A caliper's fine-feed carriage must not rattle on its beam when loose, and its lock screw must not scar the beam's ground edge. One piece between them should do both, and travel with the carriage without any fastener.

Use the beam's upper edge as y = 0 and the carriage's middle as x = 0. The carriage's top rail has its underside at y = 1.6 and its top at y = 6. The rail's ends are at x = ±11.5, with 1 mm radii at the lower corners; beyond them is an open notch 1 mm deep at each end, and nothing may stick out past x = ±12.5. The channel and notches are 5.05 mm wide. The lock screw's flat tip, 3 mm across, comes down at x = 0.

Locked, the carriage holds 40 N along the beam. Oil and some coolant are present. Yearly need: 1,500.

The rail itself can hold the piece: a leaf whose two ends hook up round it needs no fastener and moves with the carriage either way. It is phosphor bronze strip, 0.5 mm thick and 4.6 mm wide, cropped to length and then bent in a hand-press tool, which is enough for 1,500 a year.

The middle is a flat of about 4 mm that rests on the beam and takes the 3 mm screw tip. From there the arms rise at 7.5 degrees to the rail. They are bent 2 degrees further than they sit, so they press the carriage up against the beam's lower edge and stop the rattle.

The hooks stand 0.15 mm clear of the rail at each end, so the leaf can flex, and their outer faces at 12.15 mm stay inside the carriage. The inside bend radius is 1 mm, twice the thickness, which the hard strip can take without cracking.

The part in CadQuery (millimetres):

```python
"""Carriage gib."""

from math import radians, tan
import cadquery as cq

CARRIAGE_L = 25
GIB_W = 4.6
LEAF_T, LEAF_PAD, LEAF_RISE = 0.5, 4, 7.5
HOOK_R, HOOK_L, HOOK_NOTCH, HOOK_PLAY = 1, 1.5, 1, 0.15
HOOK_X = CARRIAGE_L / 2 - HOOK_NOTCH + HOOK_PLAY


def filled(half, radius):
    """The block that fills a mirrored half outline up to its top, rounded at all but its top corners."""
    return (
        cq.Workplane("XY")
        .polyline([(-x, y) for x, y in half[::-1]] + half)
        .close()
        .extrude(GIB_W / 2, both=True)
        .edges("|Z and (not >Y)")
        .fillet(radius)
    )


# Its middle bears on the beam and its ends hook round the top rail
slope = tan(radians(LEAF_RISE))
corner = LEAF_T + (HOOK_X - LEAF_PAD / 2) * slope
top = corner + HOOK_R + HOOK_L
inner = [(LEAF_PAD / 2, LEAF_T), (HOOK_X, corner), (HOOK_X, top)]

# The outer face runs parallel to the inner one, LEAF_T away
pad_x = LEAF_PAD / 2 + LEAF_T * tan(radians(LEAF_RISE / 2))
outer_x = HOOK_X + LEAF_T
outer = [(pad_x, 0), (outer_x, (outer_x - pad_x) * slope), (outer_x, top)]

result = filled(outer, HOOK_R + LEAF_T).cut(filled(inner, HOOK_R))
```
